Between a brushless motor's rotor and a plastic weapon bar goes this hub, 150 a year, turning at up to 8,140 rpm indoors. Heights are from the bar's top face: the rotor's face lies 9.25 mm above it, with three M2 threads, 3 mm deep, on an 11 mm circle and a 4 mm shaft stub protruding 4 mm. The bar has an 18 mm bore with two flats 16.2 mm apart, clear for 6 mm below the datum and chamfered 0.5 mm at its top edge, and four 3.9 mm holes on a 25.4 mm circle, through which 6-32 screws reach 4.7 mm above its top. A hit puts 400 N sideways on the bar 5 mm below the datum, the motor gives 0.087 N m, and the bar is replaced often.

The bar wears out and the hub stays, so the threads belong here, in metal. I turn it from 6061-T6, with the pilot, seat and bore cut in one chucking so that the bar runs true.

The 4 mm bore centres on the shaft's stub. An 18.06 mm pilot, 3 mm long, is a tight push into the bar. Its two flats bring the bar's holes into line with the threads.

The flange is 32 mm across, to surround the 25.4 mm screw circle, and 5 mm thick, so the screws' 4.7 mm stays inside it. Above it an 18 mm neck meets the rotor, with 0.4 mm root radii at the shoulders.

Three M2 x 12 countersunk screws enter from below. Their heads sit 0.25 mm above the datum, sunk through the pilot, so the bar can come off without disturbing them.

CAD program (FreeCAD, mm):

```python
"""Blade hub."""

import math

import FreeCAD as App
import Part
from FreeCAD import Vector

LEAD_IN = 0.5
ROOT_R = 0.4  # in turned shoulders
UNC6_D = 3.505
SUNK_D = 4.48
SUNK_L = 12
TYRE_D = 63.5
BODY_H = 30
AXLE_H = BODY_H / 2
GROUND_GAP = TYRE_D / 2 - AXLE_H
PAD_T = 2.5
OUTRUNNER_L = 22
SPINDLE_D = 4
ROTOR_SCREWS, ROTOR_PCD, ROTOR_GRIP = 3, 11, 3
MOUNT_Z = GROUND_GAP + BODY_H - PAD_T
ROTOR_Z = MOUNT_Z - OUTRUNNER_L
BAR_T = 10
BAR_Z = 3
BAR_BORE, BAR_SCREWS, BAR_PCD = 18, 4, 25.4
BAR_TOP = BAR_Z + BAR_T
BLADE_FLANGE_D, BLADE_FLANGE_T, BLADE_NECK_D = 32, 5, 18
PILOT_D, PILOT_L = BAR_BORE + 0.06, 3  # a tight push into the bar; it centres, and the screws drive
PILOT_FLATS = 16.2  # they bring the bar's holes into line with the threads
SINK_D, ROTOR_HOLE = 5, 2.2
BLADE_HUB_H = ROTOR_Z - BAR_TOP
SINK_Z = BLADE_HUB_H + ROTOR_GRIP - SUNK_L  # the countersunk heads' faces


def polar(radius, count, z):
    """Points evenly spaced on a circle about Z, the first on +X."""
    angles = [2 * math.pi * i / count for i in range(count)]
    return [Vector(radius * math.cos(a), radius * math.sin(a), z) for a in angles]


bore_r, pilot_r = SPINDLE_D / 2, PILOT_D / 2
flange_r, neck_r = BLADE_FLANGE_D / 2, BLADE_NECK_D / 2
bend = ROOT_R * (1 - math.sqrt(0.5))  # from a root's corner to the middle of its arc, along each axis

# Half section in the XZ plane, with its lead-ins and root fillets
pilot = [
    Vector(bore_r, 0, -PILOT_L),
    Vector(pilot_r - LEAD_IN, 0, -PILOT_L),
    Vector(pilot_r, 0, -PILOT_L + LEAD_IN),
    Vector(pilot_r, 0, -ROOT_R),
]
flange = [
    Vector(pilot_r + ROOT_R, 0, 0),
    Vector(flange_r - LEAD_IN, 0, 0),
    Vector(flange_r, 0, LEAD_IN),
    Vector(flange_r, 0, BLADE_FLANGE_T - LEAD_IN),
    Vector(flange_r - LEAD_IN, 0, BLADE_FLANGE_T),
    Vector(neck_r + ROOT_R, 0, BLADE_FLANGE_T),
]
neck = [
    Vector(neck_r, 0, BLADE_FLANGE_T + ROOT_R),
    Vector(neck_r, 0, BLADE_HUB_H - LEAD_IN),
    Vector(neck_r - LEAD_IN, 0, BLADE_HUB_H),
    Vector(bore_r + LEAD_IN, 0, BLADE_HUB_H),
    Vector(bore_r, 0, BLADE_HUB_H - LEAD_IN),
    pilot[0],
]
pilot_root = Part.Arc(pilot[-1], Vector(pilot_r + bend, 0, -bend), flange[0]).toShape()
neck_root = Part.Arc(flange[-1], Vector(neck_r + bend, 0, BLADE_FLANGE_T + bend), neck[0]).toShape()
section = Part.Wire(
    Part.makePolygon(pilot).Edges + [pilot_root]
    + Part.makePolygon(flange).Edges + [neck_root]
    + Part.makePolygon(neck).Edges
)
hub = Part.Face(section).revolve(Vector(0, 0, 0), Vector(0, 0, 1), 360)

flats = [
    Part.makeBox(PILOT_D, PILOT_D, PILOT_L, Vector(-PILOT_D / 2, y, -PILOT_L))
    for y in (PILOT_FLATS / 2, -PILOT_FLATS / 2 - PILOT_D)
]
hub = hub.cut(flats)

bar_holes = [Part.makeCylinder(UNC6_D / 2, BLADE_FLANGE_T, p) for p in polar(BAR_PCD / 2, BAR_SCREWS, 0)]
hub = hub.cut(bar_holes)

rotor_holes = [Part.makeCylinder(ROTOR_HOLE / 2, BLADE_HUB_H, p) for p in polar(ROTOR_PCD / 2, ROTOR_SCREWS, 0)]
hub = hub.cut(rotor_holes)

sinks = polar(ROTOR_PCD / 2, ROTOR_SCREWS, SINK_Z - (SINK_D - SUNK_D) / 2)
hub = hub.cut([Part.makeCylinder(SINK_D / 2, BLADE_HUB_H, p, Vector(0, 0, -1)) for p in sinks])
hub = hub.cut([Part.makeCone(SINK_D / 2, 0, SINK_D / 2, p) for p in sinks])

result = hub.removeSplitter()
Part.show(result)
```
